A patrol robot watches for stairs with four small distance sensors, and each needs a mount under a flat metal deck, 3 or 5 mm thick, that aims it 30° below the horizontal. Taking a point on the deck's underside as datum, the deck has two 3.4 mm holes 9 mm to each side and 6 mm behind it; the middle of the sensor's back must lie 2 mm ahead and 7 mm below. The sensor weighs 6 g, its ears measure 44 × 13 mm with 3.4 mm holes 18 mm to each side of its middle, and the mount sees only indoor dust and the shaking of small wheels, in 480 pieces a year.

The mount has almost no load; its job is the angle. I make it a solid PA12 wedge, printed in powder, because 480 small blocks don't repay a mould and the slope costs nothing to print.

The sloping face is 44 mm wide and 16 mm long, so the 13 mm ears lie fully on it. The block is 13.9 mm high, and 18 mm deep at the deck.

All four screws are 2.9 mm tapping screws in 2.3 mm pilots, which saves inserts. The two deck pilots run right through, which leaves a 13 mm screw room under either deck. The two sensor pilots stop at 8.5 mm, because they slope up toward the deck and leave only about 1.7 mm there. They sit 9 mm outboard of the deck pilots, so the screws can't meet. Bead blasting takes off the loose powder, and compressed air clears the pilots; the two blind ones must be empty to the bottom before a screw goes in.

The model, in CadQuery:

```python
"""Sensor wedge."""

import math
import cadquery as cq

SIDES = (-1, 1)
PILOT = 2.3
DROP_DOWN = 30
WEDGE, WEDGE_Y, WEDGE_SCREWS, DROP_SCREW_X = (44, 16), (-12, 6), [(-9, -6), (9, -6)], 18


def sin(degrees):
    return math.sin(math.radians(degrees))


def cos(degrees):
    return math.cos(math.radians(degrees))


def wedge_face():
    """The middle of the wedge's sloping face, looking out and down."""
    return cq.Plane(
        origin=(0, WEDGE_Y[1] - WEDGE[1] / 2 * sin(DROP_DOWN), -WEDGE[1] / 2 * cos(DROP_DOWN)),
        xDir=(-1, 0, 0),
        normal=(0, cos(DROP_DOWN), -sin(DROP_DOWN)),
    )


(width, slope), (back, front) = WEDGE, WEDGE_Y
foot = -slope * cos(DROP_DOWN)
wedge = (
    cq.Workplane("YZ")
    .polyline([(back, 0), (back, foot), (front - slope * sin(DROP_DOWN), foot), (front, 0)])
    .close()
    .extrude(width / 2, both=True)
    .copyWorkplane(cq.Workplane("XY"))
    .pushPoints(WEDGE_SCREWS)
    .hole(PILOT)
    .copyWorkplane(cq.Workplane(wedge_face()))
    .pushPoints([(s * DROP_SCREW_X, 0) for s in SIDES])
    .hole(PILOT, 8.5)
)

result = wedge
```
